Design the block that carries a robot's drive wheel and slides ±10 mm on two vertical 12 mm rods, which stand 48 mm fore and aft of the wheel's fixed axle and run in ball bushes 21 mm outside, 57 long and rated 657 N. From the axle's axis at mid travel, rubber stops lie 23 mm below, spring seats with pilots 20.7 by 2 mm rest 48 mm above, and the wheel's middle is 50 mm outboard of the rods, with its hub starting at 20.8 mm; the 15 mm axle has flats above and below, 13 mm apart and 36 long, and a steel cap with four M6 threads on 18 by 30 mm closes on the lower flat. The wheel pushes up with at most 173 N, drags sideways with 104 N at the floor, 69 mm below, and twists the axle with 9 N m, indoors; we need 2,000 a year.

Three loads tilt this part: 173 N at 50 mm gives 8.7 N m, 104 N, 86 mm below the bushes' middle, adds 9 N m, and the motor's 9 N m tilts it fore and aft, square to these. Together they make some 20 N m. Over about 40 mm of each bush that is a couple of some 250 N, and the drag's own push brings one end to about 270 N. Half a bush's rating is 328 N, so I keep the bushes whole and let them set the height.

The block is milled from 6061-T6 bar, 36 mm wide, as two 61 mm towers joined by a beam over the axle. Each bore is 59.2 mm deep and ends on a shoulder with a 13 mm hole for the rod. Bush and pilot fill 59 mm of it, so the bush is held without a circlip.

The axle slot is 15.05 mm wide and only 12.2 mm deep under the beam. The 13 mm flats therefore stand 0.8 mm proud and the cap clamps them, which also holds the motor's torque. Above the slot 14.5 mm of metal remain, and 5.5 mm radii run the beam into the towers.

The part in OpenSCAD (millimetres):

```openscad
// Carrier. z = 0 is the floor, 69 mm below the axle's axis at mid travel; the rods stand at x = 0, and y runs fore and aft.

$fn = 96;

FRAME_T = 3;
CLEAR_M6 = 6.6;  // ISO 273 clearance hole
EDGE = 0.4;
BASE_Z = 100;
CRADLE_H = 60;
FLOOR_Z = BASE_Z - CRADLE_H + FRAME_T;
ROD_Y = 48;
TRAVEL = 10;
STOP_T = 3;
BUSH_D = 21;
CARRIER_W = 36;
CARRIER_TOP = 90;
CARRIER_THROAT = 5.5;
TOWER_W = 28;
TOWER_H = 61;
TOWER_BORE = 59.2;  // the depth of a bush's bore
TOWER_WAY = 13;     // the hole in its shoulder
TOWER_Z = FLOOR_Z + STOP_T + TRAVEL;
TOWER_TOP = TOWER_Z + TOWER_H;
CLAMP_SCREWS = [18, 30];
AXLE_SLOT = 15.05;
CLAMP_GAP = 0.8;
WHEEL_R = 69;
AXLE_FLATS = 13;
CAP_TOP = WHEEL_R - AXLE_FLATS / 2;
CARRIER_UNDER = CAP_TOP + CLAMP_GAP;  // the slot is shallower than the axle, so that the cap grips
eps = 0.01;

// From the side, in y and z: a beam over the axle, between two towers.
module carrier_outline() {
    offset(r = -CARRIER_THROAT) offset(delta = CARRIER_THROAT) {
        translate([-ROD_Y, CARRIER_UNDER])
            square([2 * ROD_Y, CARRIER_TOP - CARRIER_UNDER]);
        for (y = [-ROD_Y, ROD_Y])
            translate([y - TOWER_W / 2, TOWER_Z])
                square([TOWER_W, TOWER_H]);
    }
}

// A bush's bore with its countersunk mouth at z = 0, and the way through its shoulder.
module bush_bore() {
    translate([0, 0, -TOWER_BORE])
        cylinder(d = BUSH_D, h = TOWER_BORE + eps);  // H7 for the bushes
    translate([0, 0, -EDGE])
        cylinder(r1 = BUSH_D / 2, r2 = BUSH_D / 2 + EDGE + eps, h = EDGE + eps);
    translate([0, 0, -TOWER_H - 1])
        cylinder(d = TOWER_WAY, h = TOWER_H);
}

module carrier() {
    difference() {
        rotate([90, 0, 90])
            linear_extrude(CARRIER_W, center = true)
                carrier_outline();

        translate([-CARRIER_W, -AXLE_SLOT / 2, CAP_TOP])
            cube([2 * CARRIER_W, AXLE_SLOT, AXLE_FLATS]);

        for (y = [-ROD_Y, ROD_Y])
            translate([0, y, TOWER_TOP])
                bush_bore();

        for (i = [-1, 1], j = [-1, 1])
            translate([i * CLAMP_SCREWS[0] / 2, j * CLAMP_SCREWS[1] / 2, CARRIER_UNDER - 1])
                cylinder(d = CLEAR_M6, h = CARRIER_TOP - CARRIER_UNDER + 2);
    }
}

carrier();
```
